After each kick a spring throws the solenoid's plunger back. Your piece stops it, through a rubber buffer, 2 kN at the worst.

Measure from the plane of the buffer's back and from the shelf's top. The buffer is 50 mm across and 25 thick, with its centre 40 above the shelf. The shelf has two M5 threads, 33 ahead of the plane and 17 to each side of the plunger's line. The plunger's washer, also 50 mm across, starts 25 ahead of the plane and travels 80 further forward, over those threads.

Behind the plane there is room for 11 mm, then a bracket's foot begins. On one side a cable grommet reaches to 30 mm from the centreline. The place is indoors and dry. Six a year.

The force acts 40 mm above the shelf and wants to tip the stop backward, so it is an angle whose foot runs forward under the plunger. It is laser cut from 8 mm mild steel and bent once, at 12 mm inside radius; the foot's holes are drilled afterwards.

The moment where the foot leaves the bend is 2,000 x 36 = 72 N m. A section of 52 x 8 mm takes it at 130 MPa, against a yield of 235. At 6 mm it would reach yield.

The foot touches the shelf from the bend's end, 21 mm behind the screws, so each screw pulls about 1.9 kN. Their heads stand to the sides, where the passing washer curves upward, and clear it by over 5 mm.

The leg is 66 mm high, just over the buffer's top edge, and 52 mm wide, 4 mm short of the grommet. Zinc keeps off rust.

The leg's face is flat only from 20 mm above the shelf, where the bend ends, and the buffer reaches down to 15. A plain buffer's back would run 1.1 mm into the bend there and couldn't lie flat. The buffer's designer is therefore asked to bevel its lower back edge, 6 mm high and 2 mm deep, which leaves 0.9 mm to the bend at the buffer's lowest point. It is glued on with the bevel down.

The part in FreeCAD (millimetres):

```python
"""Tail stop. X points forward along the plunger's line, and Z up from the shelf's top. The plane of the buffer's back is at X = -147."""

import math

import FreeCAD as App
import Part
from FreeCAD import Vector

CLEAR = {3: 3.4, 4: 4.5, 5: 5.5, 8: 9, 12: 13}
BEND_R = {2: 2, 3: 4, 8: 12}  # inside radius by sheet thickness
STROKE = 80
MOUNT_X = (-12, 118)
BUFFER_T = 25
WASHER_T = 5
PLUNGER_X = MOUNT_X[0] - BUFFER_T - STROKE
TAIL_STOP_X = PLUNGER_X - WASHER_T - BUFFER_T
TAIL_STOP_W, TAIL_STOP_T, TAIL_STOP_FOOT, TAIL_STOP_H = 52, 8, 52, 66  # the plunger comes back with 2 kN
TAIL_STOP_SCREWS = [(TAIL_STOP_X + 33, s * 17) for s in (-1, 1)]


def angle_piece(foot, height, width, t):
    """A folded angle with its heel on the Y axis: the foot runs to +X, the leg up."""
    inside = BEND_R[t]
    outside = inside + t

    def at(x, z):
        return Vector(x, -width / 2, z)

    def bend(r, start, end):
        middle = outside - r * math.sqrt(0.5)
        return Part.Arc(start, at(middle, middle), end).toShape()

    section = Part.Wire([
        Part.makeLine(at(outside, 0), at(foot, 0)),
        Part.makeLine(at(foot, 0), at(foot, t)),
        Part.makeLine(at(foot, t), at(outside, t)),
        bend(inside, at(outside, t), at(t, outside)),
        Part.makeLine(at(t, outside), at(t, height)),
        Part.makeLine(at(t, height), at(0, height)),
        Part.makeLine(at(0, height), at(0, outside)),
        bend(outside, at(0, outside), at(outside, 0)),
    ])
    angle = Part.Face(section).extrude(Vector(0, width, 0))

    # the corners at the leg's top and at the foot's end
    corners = []
    for e in angle.Edges:
        c = e.CenterOfMass
        on_side = abs(abs(c.y) - width / 2) < 1e-4
        if on_side and (abs(c.z - height) < 1e-4 or abs(c.x - foot) < 1e-4):
            corners.append(e)
    return angle.makeFillet(3, corners)


stop = angle_piece(TAIL_STOP_FOOT, TAIL_STOP_H, TAIL_STOP_W, TAIL_STOP_T)
stop = stop.translated(Vector(TAIL_STOP_X - TAIL_STOP_T, 0, 0))
for x, y in TAIL_STOP_SCREWS:
    stop = stop.cut(Part.makeCylinder(CLEAR[5] / 2, TAIL_STOP_T, Vector(x, y, 0)))

result = stop
Part.show(result)
```
